This bar joins the knee of a walking exoskeleton to the sliding rod that carries its ankle. Take heights down from the knee axis, and sideways distances from the rod's axis.

- Knee plate: its face is 16 mm inward. Two ribs, 20.00 mm apart and 4 mm high, stand on it from 55 to 89 mm down. M6 screws come through at 61 and 82 mm and stand 9 mm proud.
- Rod: 12 mm round, entering from below. Its top stands between 158 and 233 mm down, in six settings. At each one a 4.1 mm cross hole lies 252 mm down.
- Shin bracket: sits on a flat face 9 mm outward and straddles 20 mm. Two M5 screws hold it, at 100 and 120 mm or, one setting lower, at 120 and 140 mm.
- A socket on the rod comes up to 302 mm.

The shin returns 820 N fore and aft at 110 mm down, up to 103 mm inward of the axis. We need 20 a year, and one shape should fit both legs.

The load's offset matters more than its height: 820 N x 103 mm twists the bar with 84 N m. I keep the section solid between knee plate and shin bracket. On 18 x 20 mm that is 84,000 / (0.21 x 20 x 18²) = 62 MPa before the tapped holes, which is easy for 7075.

The rod's bore therefore starts from below and ends 156 mm down, under the last M5 hole. It is 108 mm deep, and the rod needs 106 at its shortest setting.

At the top the bar thickens to 25 mm to reach the knee plate. It is 19.96 mm wide, so it fits between the ribs, and they take the knee's torque. The twist pries on the two M6 screws over half the bar's width: 84 / 0.010 / 2 = 4.2 kN each, so they must be well tightened.

The bore leaves under 3 mm of wall on the 18 mm thickness. A collar 22 mm thick brings that to almost 5 mm at the M4 cross screw, whose thread is in the far wall.

The profile is milled in two set-ups, and the holes are drilled in a jig.

CAD program (CadQuery, mm):

```python
"""Shank bar. The origin is on the rod's axis, 92 mm below the knee axis, where the lap on the knee plate ends; z runs up, x outward."""

import cadquery as cq

KNEE_X = 175  # from the middle to the knee gear's seat
PITCH = {2: 0.4, 3: 0.5, 4: 0.7, 5: 0.8, 6: 1, 8: 1.25, 10: 1.5, 12: 1.75, 16: 1.5}
RIVET_HOLE = 4.2
HEAD_TOP = -26
SHANK_W = 20
SHANK_T = 18
SHANK_LAP, SHANK_SCREWS = (52, 92), (61, 82)  # below the knee
SHANK_BAR_L, SHANK_COLLAR, SHANK_COLLAR_T = 172, 25, 22  # below the lap
SHANK_THREAD = 11
SHANK_ROW, SHANK_BORE_L, SHANK_PIN = (8, 28, 48), 108, 160  # below the lap
SHANK_ROD_D = 12
COIL_PITCH = 7.5
COIL_TURNS = 3
COIL_L = COIL_TURNS * COIL_PITCH
FOOT_W = 122
FOOT_GAP = 28  # between the plates at the narrowest hip setting; the shanks hang plumb, so that every leg length keeps it
HEEL_WIRE_X = 6.5
FOOT_X = (FOOT_GAP + FOOT_W) / 2
SHANK_X = FOOT_X + FOOT_W / 2 + HEEL_WIRE_X + COIL_L


def tap_depth(d, thread):
    """How deep the tap drill goes for a blind thread."""
    return thread + 3 * PITCH[d]


LAP_X = KNEE_X + HEAD_TOP - SHANK_X
SHANK_BAR_W = SHANK_W - 0.04
SHANK_SCREW_PLACES = [(SHANK_LAP[1] - x, 0) for x in SHANK_SCREWS]


def shank_bar_outline():
    """Seen from the front: a pad at the top lies on the shank head, a collar ends it below."""
    t, c, step, top = SHANK_T / 2, SHANK_COLLAR_T / 2, SHANK_COLLAR - SHANK_BAR_L, SHANK_LAP[1] - SHANK_LAP[0] - 1
    points = [(-t, -top), (LAP_X, 0), (LAP_X, top), (t, top), (t, step + 6), (c, step), (c, -SHANK_BAR_L), (-c, -SHANK_BAR_L), (-c, step), (-t, step + 6)]
    return cq.Workplane("XZ").polyline(points).close()


bar = (
    shank_bar_outline()
    .extrude(SHANK_BAR_W / 2, both=True)
    .faces(">Z").edges(">X").chamfer(3)
    .faces("<Z").edges("|Y").chamfer(1)
)

# blind threads for the lap's screws
bar = (
    bar.copyWorkplane(cq.Workplane("ZY", origin=(LAP_X, 0, 0)))
    .pushPoints(SHANK_SCREW_PLACES)
    .hole(6, SHANK_THREAD)
    .pushPoints(SHANK_SCREW_PLACES)
    .hole(6 - PITCH[6], tap_depth(6, SHANK_THREAD))
)

# row of cross holes
bar = (
    bar.copyWorkplane(cq.Workplane("YZ", origin=(SHANK_T / 2, 0, 0)))
    .pushPoints([(0, -z) for z in SHANK_ROW])
    .hole(5, SHANK_T / 2 - LAP_X)
)

# bore for the rod, from below
bar = (
    bar.copyWorkplane(cq.Workplane("YX", origin=(0, 0, -SHANK_BAR_L)))
    .pushPoints([(0, 0)])
    .hole(SHANK_ROD_D + 0.1, SHANK_BORE_L)
)

# pin hole through the collar, wider on the outer side
bar = (
    bar.copyWorkplane(cq.Workplane("YZ", origin=(SHANK_COLLAR_T / 2, 0, -SHANK_PIN)))
    .pushPoints([(0, 0)])
    .hole(4, SHANK_COLLAR_T)
    .pushPoints([(0, 0)])
    .hole(RIVET_HOLE, SHANK_COLLAR_T / 2)
)

result = bar
```
